The movement of a spring motor sits between two brass plates, 1.2 mm thick, whose inner faces must stay 46 mm apart. Four of these parts hold them there, through 4.1 mm holes. At the rear each also holds a 0.8 mm steel cover against the plate's outside, in a seat 9 mm across and sunk 1.2 mm below the cover's back; at the front there is 1.4 mm of room above the plate. Moving wheels leave a radius of 4.5 mm about each part's axis. The wound spring stores about 75 J, so a user who takes the case off must not be able to open the plates. The four share the motor's 12 N weight and 0.33 N m of torque, or 1 N m if someone forces the end stop, at up to 300 °C. That makes 80,000 a year.

The loads are small: even 1 N m at about 55 mm from the axis is 18 N. What decides the part is the stored 75 J, so it is riveted at both ends and has no thread to undo.

The body is 6 mm in diameter and 46 mm long between shoulders, which sets the plates' distance directly and leaves 1.5 mm to the nearest wheel. A 4 mm tenon at each end passes through its sheets: 2 mm of plate and cover at the rear, 1.2 mm of plate at the front. The 1 mm wide shoulder takes the riveting force.

The set heads are 6 mm across and 0.7 mm high. They stay 0.5 mm below the cover's back and within the 1.4 mm at the front. Annealed 304 bar, 6 mm in diameter, is soft enough to set, and turning the pillars from it on automatic lathes suits 80,000 a year. Cold heading doesn't suit them: the body is too long to upset from 4 mm wire, and pressing 6 mm wire down to 4 mm tenons takes off 56% of the section, which hardens 304 before it is set.

CAD program (CadQuery, mm):

```python
"""Pillar, drawn as riveted. It is made with plain 4 mm tenons that reach 1.6 mm past their sheets, which gives the metal for the heads."""

import cadquery as cq

COVER_T = 0.8
PLATE_T = 1.2
PILLAR_D = 6
PILLAR_TENON = 4
PILLAR_L = 46
PILLAR_HEAD = 0.7


def turned(*profile):
    """A round piece about z, from its radii and heights."""
    return (
        cq.Workplane("XZ")
        .polyline([(0, profile[0][1]), *profile, (0, profile[-1][1])])
        .close()
        .revolve(360, (0, 0, 0), (0, 1, 0))
    )


def post_profile(grip):
    """A post that is riveted through both plates, so that the wound movement stays shut with the case off."""
    r, tenon, top = PILLAR_D / 2, PILLAR_TENON / 2, PILLAR_L + PLATE_T
    return [
        (r, -grip - PILLAR_HEAD),
        (r, -grip),
        (tenon, -grip),
        (tenon, 0),
        (r, 0),
        (r, PILLAR_L),
        (tenon, PILLAR_L),
        (tenon, top),
        (r, top),
        (r, top + PILLAR_HEAD),
    ]


result = turned(*post_profile(PLATE_T + COVER_T))
```
